The lower end of an upright axis housing needs closing, and the same piece must anchor the belt's tensioning screw. The housing is a channel 98 mm wide and 36 deep, with a 6 mm web at the back and solid ribs from 20 to 36.5 each side of centre. From its centre line and back face, its end has M4 threads at ±30.5, 8.5 forward. The tensioner's M4 screw comes up through the foot on the centre line, 15.5 forward, and pulls with 250 N at most; a technician turns it from below. A front cover lies with its back 44.5 forward and ends 10 below the housing. Two M3 screws hold it, at ±15.5 and 4.5 below the housing's end. Work passes underneath, so no screw head may stand out. 400 a year.

A flat plate does all three jobs. It is milled from 6061-T6, 98 wide to match the housing and 44.5 deep, so its front edge becomes the seat for the cover.

The thickness is 8 mm. That takes the cover's M3 threads in the front edge, 8 deep, and lets the M4 heads sink 4.2 mm into the underside, just below flush. The tensioning screw has the same counterbore and is reached with a key from below.

That screw pulls the foot up against the housing's ribs, which stand 40 mm apart. 250 N at the middle bends the plate with 2500 N mm, only about 6 MPa at the counterbore. Two screws into the housing are enough, since the pull presses the joint together. The plate is anodised.

The part in build123d (millimetres):

```python
"""Z foot. y = 0 is the housing's back face, and forward is -y; z = 0 is the foot's underside, and the housing's end lies on z = 8."""

import math
from collections import namedtuple
from build123d import *

PITCH = {3: 0.5, 4: 0.7, 5: 0.8, 6: 1.0}
CLEARANCE = {3: 3.4, 4: 4.5, 5: 5.5, 6: 6.6}
COUNTERBORE = {3: 6.0, 4: 7.5, 5: 10.0, 6: 11.0}
DRILL_POINT = 0.3
HALF = 49
SEAT = 17
COVER_BACK = 44.5
COVER_SCREWS = 31
BELT_W = 15
BELT_LOW = 8
BELT_MID = BELT_LOW + BELT_W / 2  # from the housing's back face to the belt's middle, where the tensioning screw pulls
END_PORT_V = 30.5
Z_END_T = 8
Z_COVER_SCREW_Z = 3.5  # over the foot's underside
PY = (0, 1, 0)
UP = (0, 0, 1)
BOTH = (-1, 1)
STANDING = (Align.CENTER, Align.CENTER, Align.MIN)


def profile(points):
    """A face through (x, y) corners; a third number rounds that corner."""
    if sum(a[0] * b[1] - a[1] * b[0] for a, b in zip(points, [*points[1:], points[0]])) < 0:
        points = points[::-1]
    face = Face(Wire.make_polygon([(p[0], p[1], 0) for p in points]))
    for x, y, radius in (p for p in points if len(p) == 3):
        face = face.fillet_2d(radius, [min(face.vertices(), key=lambda corner: math.dist((corner.X, corner.Y), (x, y)))])
    return face


def symmetric(half):
    return [*half, *((-p[0], *p[1:]) for p in reversed(half))]


def turned(points):
    """A solid of revolution about z through (radius, z) corners."""
    with BuildPart() as part:
        with BuildSketch(Plane.XZ):
            add(profile(points))
        revolve(axis=Axis.Z)
    return part.part


Holes = namedtuple("Holes", "kind d depth along points blind head sink", defaults=(False, 0, 0))


def tapped(size, depth, along, points, blind=True):
    return Holes("tapped", size, depth, along, points, blind)


def passing(size, depth, along, points, sink=0):
    return Holes("counterbored" if sink else "drilled", CLEARANCE[size], depth, along, points, False, COUNTERBORE[size] if sink else 0, sink)


def pilot(row):
    """Diameter and depth of the drill that goes before a tap or reamer."""
    if row.kind == "tapped":
        return round(row.d - PITCH[row.d], 1), row.depth + 2 * PITCH[row.d] * row.blind
    return row.d - 0.2, row.depth + row.sink


def cut_holes(table):
    """Cuts each row of a hole table out of the part that is being built."""
    for row in table.values():
        with Locations(*[Plane(origin=p, z_dir=row.along) for p in row.points]):
            Cylinder(row.d / 2, row.depth, align=STANDING, mode=Mode.SUBTRACT)
            if row.blind:
                d, depth = pilot(row)
                add(turned([(0, 0), (d / 2, 0), (d / 2, depth), (0, depth + DRILL_POINT * d * (row.kind == "reamed"))]), mode=Mode.SUBTRACT)
            if row.kind == "counterbored":
                Cylinder(row.head / 2, row.sink, align=STANDING, mode=Mode.SUBTRACT)
            elif row.head:
                Cone(row.head / 2, row.d / 2 - 0.1, (row.head - row.d) / 2 + 0.1, align=STANDING, mode=Mode.SUBTRACT)


Z_END_SCREWS = [(s * END_PORT_V, -SEAT / 2) for s in BOTH]
Z_END_COVER = tapped(3, 8, PY, [(s * COVER_SCREWS / 2, -COVER_BACK, Z_COVER_SCREW_Z) for s in BOTH])
Z_FOOT_OUTLINE = symmetric([(HALF, -COVER_BACK, 2), (HALF, 0, 1)])
Z_FOOT_HOLES = {
    "housing": passing(4, Z_END_T, UP, [(x, y, 0) for x, y in Z_END_SCREWS], 4.2),
    "jack": passing(4, Z_END_T, UP, [(0, -BELT_MID, 0)], 4.2),
    "cover": Z_END_COVER,
}
outline = Z_FOOT_OUTLINE
thickness = Z_END_T
table = Z_FOOT_HOLES

with BuildPart() as part:
    with BuildSketch():
        add(profile(outline))
    extrude(amount=thickness)
    cut_holes(table)

result = part.part
```
